- Carries both antennas at the tail of a quadcopter. 3,000 a year.
- Datum: craft's centre on the ground, x to the tail, y across, z up. Sizes in mm.
- It can hold on to two round posts at (86, ±9.8), 6 in diameter at their knurled ends, each 5 long, and 5 between, from z = 7.3 to 32.3.
- Video: an SMA jack with 1/4-36 thread for a 6.5 hole and an 8 mm hexagon behind. Its antenna is 146 long, weighs 9 g and should rise backward at 30 to 45°. Customers screw it on by hand, so the jack mustn't turn.
- Radio: a T-shaped aerial, 152 across, 5 thick at its root, which reaches 12.6 to each side of the middle. It must lie level across the craft, at least 20 behind the posts.
- Loads: 6 g in flight, and crashes that bend the antennas.
- It should go on without tools, before the top deck is fitted.

Antennas at the tail get bent in crashes, so the mount should give and spring back: TPU, injection moulded in one piece.

Two 20 mm sleeves with 5.7 mm bores stretch over the posts' 6 mm ends. They need no screws, and are pushed on by hand before the top deck is fitted.

The video jack sits in a 5 mm plate whose face is square to an axis 38.6° above level. A hexagon pocket stops the jack from turning and leaves a 2.5 mm wall to clamp. The pocket opens downward to leave the mould. Two 3 mm cheeks tie the plate to the sleeves. The antenna is long for so soft a seat, so its tilt at 6 g must be tested.

Two booms, 3.2 mm thick, carry the aerial 23.5 mm behind the posts. Their 4.7 mm eyes grip its 5 mm root, and the booms are soft enough to spread while it is threaded in.

The part in FreeCAD (millimetres):

```python
"""Tail mount. Two sleeves for the rear posts, a slanted plate on two cheeks for the SMA jack, and two booms with eyes for the aerial; drawn where it sits."""

import math
import FreeCAD as App
import Part
from FreeCAD import Vector

PLATE_T = 2.5
DECK_GAP = 25
BOTTOM_Z = 4.8  # the bottom deck's underside, above the ground
DECK_Z = BOTTOM_Z + PLATE_T
TOP_Z = DECK_Z + DECK_GAP
REAR_POST = (86, 9.8)
POST_D = 6
DRAFT = 1
SLEEVE_D, SLEEVE_BORE, SLEEVE_Z0, SLEEVE_Z1 = 8, POST_D - 0.3, 8.5, 28.5  # stretched over the posts' knurls
AERIAL_X, AERIAL_Z, EYE_D, EYE_BORE, EYE_T = 109.5, 12.5, 9.2, 4.7, 3.2
BOOM_Z0, BOOM_Z1 = 9.8, 15.5
SMA_X, SMA_Z, SMA_ANGLE, SMA_HOLE, SMA_FLATS = 92, 24, 38.6, 6.5, 8  # SMA bulkhead jack
SMA_PLATE_T, SMA_PLATE_UP, SMA_PLATE_DOWN, SMA_WALL = 5, 5.8, 7, 2.5  # the wall is what the pocket for the jack's hexagon leaves
CHEEK_Y, CHEEK_T = 8.8, 3


def slab(corners, y, thickness):
    """A plate through corners (x, z), from y to y + thickness."""
    points = [Vector(x, y, z) for x, z in corners]
    return Part.Face(Part.makePolygon(points + points[:1])).extrude(Vector(0, thickness, 0))


def pair(spot):
    return [spot, (spot[0], -spot[1])]


SMA_WAY = Vector(math.cos(math.radians(SMA_ANGLE)), 0, math.sin(math.radians(SMA_ANGLE)))
SMA_ACROSS = Vector(0, 1, 0)
SMA_PLANE = App.Placement(Vector(SMA_X, 0, SMA_Z), App.Rotation(SMA_ACROSS, SMA_WAY.cross(SMA_ACROSS), SMA_WAY, "ZXY"))
EYE_Y = REAR_POST[1] + 1.2


def on_sma_plate(up, deep):
    """The craft's x and z of a spot on the slanted plate."""
    p = SMA_PLANE.multVec(Vector(0, up, -deep))
    return (p.x, p.z)


lean = math.tan(math.radians(DRAFT / 2))
parts = []
for x, y in pair(REAR_POST):
    parts.append(Part.makeCone(SLEEVE_D / 2, SLEEVE_D / 2 - lean * (SLEEVE_Z1 - AERIAL_Z), SLEEVE_Z1 - AERIAL_Z, Vector(x, y, AERIAL_Z)))
    parts.append(Part.makeCone(SLEEVE_D / 2 - lean * (AERIAL_Z - SLEEVE_Z0), SLEEVE_D / 2, AERIAL_Z - SLEEVE_Z0, Vector(x, y, SLEEVE_Z0)))

for y in (-EYE_Y - EYE_T / 2, EYE_Y - EYE_T / 2):
    boom = slab([(REAR_POST[0], BOOM_Z0), (AERIAL_X, AERIAL_Z - EYE_D / 2 + 0.4), (AERIAL_X, BOOM_Z1 - 1), (REAR_POST[0], BOOM_Z1)], y, EYE_T)
    eye = Part.makeCylinder(EYE_D / 2, EYE_T, Vector(AERIAL_X, y, AERIAL_Z), Vector(0, 1, 0))
    bore = Part.makeCylinder(EYE_BORE / 2, EYE_T + 2, Vector(AERIAL_X, y - 1, AERIAL_Z), Vector(0, 1, 0))
    parts.append(boom.fuse(eye).cut(bore))

plate = Part.makeBox(2 * CHEEK_Y, SMA_PLATE_UP + SMA_PLATE_DOWN, SMA_PLATE_T, Vector(-CHEEK_Y, -SMA_PLATE_DOWN, -SMA_PLATE_T))
plate = plate.cut(Part.makeCylinder(SMA_HOLE / 2, SMA_PLATE_T + 2, Vector(0, 0, -SMA_PLATE_T - 1)))
parts.append(plate.transformed(SMA_PLANE.toMatrix()))

for y in (-CHEEK_Y, CHEEK_Y - CHEEK_T):
    parts.append(slab([on_sma_plate(SMA_PLATE_UP, 0), on_sma_plate(-SMA_PLATE_DOWN, 0), (REAR_POST[0] + SLEEVE_D / 2, AERIAL_Z), (REAR_POST[0], AERIAL_Z), (REAR_POST[0], SMA_Z)], y, CHEEK_T))

mount = parts[0].multiFuse(parts[1:]).removeSplitter()

# keeps the jack from turning, and opens downward to leave the mould
corner_r = SMA_FLATS / 2 / math.cos(math.radians(30))
corners = [SMA_PLANE.multVec(Vector(corner_r * math.cos(math.radians(a)), corner_r * math.sin(math.radians(a)), -SMA_WALL)) for a in range(30, 390, 60)]
pocket = Part.Face(Part.makePolygon(corners + corners[:1]))
mount = mount.cut(pocket.extrude(SMA_WAY * -SMA_PLATE_T))
mount = mount.cut(pocket.extrude(Vector(0, 0, -SMA_PLATE_T)))

for x, y in pair(REAR_POST):
    mount = mount.cut(Part.makeCylinder(SLEEVE_BORE / 2, TOP_Z, Vector(x, y, 0)))

result = mount.removeSplitter()
Part.show(result)
```
